A robot's battery, 93 by 117 by 190 mm and 3.3 kg, stands upright in the trunk. It needs a shelf below and one above, the same part if possible, which makes 20 a year.

The trunk's side walls are 94 mm apart. Each has level grooves, 2 mm deep and 4.2 mm high, that run from front to back. Frames close the trunk there, 118 mm apart, so whatever slides in is shut in. The upper shelf presses on the battery through a foam pad that is bonded to it. The battery's socket, 24 by 16 mm, stands 10 mm out of its top, 10 mm behind the middle, and its plug and leads must come out upward. Walking shakes all this at every step. The battery comes out to the rear for service.

The grooves settle most of it: a flat sheet of 4 mm, 97.6 mm wide, which reaches 1.8 mm into each wall. It needs no screws. At 117.6 mm long it has 0.4 mm between the frames.

A laser cuts the blank from 6061. Tumbling takes the burr off the edges that slide, and anodising follows.

The window of 60 by 84 mm is there for the upper shelf, where socket, plug and leads pass through. Kept in the lower one too, it makes both shelves the same part and saves weight. A rim of about 16 mm still lies under the battery's edge on all four sides, close to the grooves, so 3.3 kg hardly bends it.

The outer corners have a 2 mm radius, which helps them start in the grooves.

The model, in FreeCAD:

```python
"""Battery shelf. One lies under the battery and one over it; they slide into the side plates, and the frames shut them in."""

import FreeCAD as App
import Part
from FreeCAD import Vector

PLATE = 10  # thickness of the trunk's side walls
TRUNK_W = 114
TRUNK_D = 118
SIDE_X = TRUNK_W / 2 - PLATE
SHELF = 4
SHELF_GROOVE = 2  # the shelves slide in grooves of the side plates


def rounded_plate(width, depth, radius):
    plate = Part.makeBox(width, depth, SHELF, Vector(-width / 2, -depth / 2, 0))
    upright = [e for e in plate.Edges if e.BoundBox.ZLength > SHELF / 2]
    return plate.makeFillet(radius, upright)


part = rounded_plate(2 * (SIDE_X + SHELF_GROOVE) - 0.4, TRUNK_D - 0.4, 2)
part = part.cut(rounded_plate(60, 84, 10))

result = part
Part.show(result)
```
